Two columns carry the arm of a benchtop robot. Design the piece that ties their tops and closes the covers round them. Origin: the tower's axis, level with the column tops.
- M5 threads in one column, at x, y: −84, −56.5; −84, 35.5; −159.5, −34; −159.5, 17. The other column has the same, turned by 180°.
- Each column has a curved cover of 1.5 mm sheet. One has an outer radius of 108 mm about −66, −8.5 and reaches 104.2 mm to each side in y; the other is again turned by 180°. Both end 3.5 mm above the origin.
- The rising arm can hit a buffer under the piece at −83, 0, with 0.9 J.
- A hand may push the arm with 25 N, 410 mm from the axis.
- The arm's raised ends pass beyond y = ±124 mm.
- Free height 96 mm, free radius 215 mm.
- Wiped with 70% alcohol. 200 a year.

A column standing alone would take the hand's whole twist, 25 × 0.41 = 10.3 N·m. Tied at the top, the second column helps. Even if it took all of it, the force across the 168 mm between the inner screws would be only 61 N.

The plan follows both covers. They are offset in opposite directions, which makes it S-shaped, and its sides curve in to about 170 mm at the middle. A rim 8.5 mm thick overhangs the covers by about 2 mm, so that liquid drips off outside them. Below it a 4 mm step reaches down inside, about 0.5 mm clear of the sheet, and hides the joint.

The buffer sits 1 mm from the line of the two nearest screws, so a blow goes into the column and hardly bends the span. Eight countersunk M5 screws leave nothing standing up to catch a cloth, and the top edges over the covers are rounded to 4 mm. A shallow channel, 154 mm wide, crosses the top.

Steps and countersinks suit milling from 6061-T6 plate. Powder coating withstands the wiping.

CAD program (CadQuery, mm):

```python
"""Bridge."""

import math
import cadquery as cq

PASSAGE = 77
CHANNEL_DEEP = 2.5
SHEET = 1.5
COLUMN_BOLTS = [(-84, -56.5), (-84, 35.5), (-159.5, -34), (-159.5, 17)]
SHELL_AT = (-66, -8.5)
SHELL_R = 108
SHELL_ARC = 73.5
SHELL_FLAT = 2
SHELL_HALF = (SHELL_R - 2 * SHEET) * math.sin(math.radians(SHELL_ARC)) + SHELL_FLAT * math.cos(math.radians(SHELL_ARC)) + 2 * SHEET
FLANGE_X = -93.5
BRIDGE_T, BRIDGE_STEP, BRIDGE_LAP, WAIST = 12.5, 4, 2, (10, -84)


def both(points):
    return [*points, *((-x, -y) for x, y in points)]


x, half = -SHELL_AT[0] + SHELL_R + BRIDGE_LAP, SHELL_HALF + BRIDGE_LAP
front, rear = -SHELL_AT[1] - half, -SHELL_AT[1] + half
outline = cq.Workplane("XY").moveTo(-PASSAGE, -rear)
for s in (1, -1):
    outline = (
        outline.threePointArc((s * WAIST[0], s * WAIST[1]), (s * PASSAGE, s * front))
        .lineTo(-s * FLANGE_X, s * front)
        .threePointArc((s * x, -s * SHELL_AT[1]), (-s * FLANGE_X, s * rear))
        .lineTo(s * PASSAGE, s * rear)
    )
plan = outline.close().val()
plan = plan.fillet2D(10, plan.Vertices())

bridge = (
    cq.Workplane(obj=plan)
    .toPending()
    .extrude(BRIDGE_T - BRIDGE_STEP)
    .faces(">Z")
    .edges()
    .fillet(4)
    .translate((0, 0, BRIDGE_STEP))
)
# reaches down between the shells
foot = cq.Workplane(obj=plan).toPending().offset2D(-BRIDGE_LAP - SHEET - 0.5).extrude(BRIDGE_STEP)
channel = (
    cq.Workplane("XY")
    .workplane(offset=BRIDGE_T - CHANNEL_DEEP)
    .rect(2 * PASSAGE, 2 * x)
    .extrude(CHANNEL_DEEP)
)
bridge = (
    bridge.union(foot)
    .cut(channel)
    .copyWorkplane(cq.Workplane("XY", origin=(0, 0, BRIDGE_T)))
    .pushPoints(both(COLUMN_BOLTS))
    .cskHole(5.5, 11.2, 90)
)

result = bridge
```
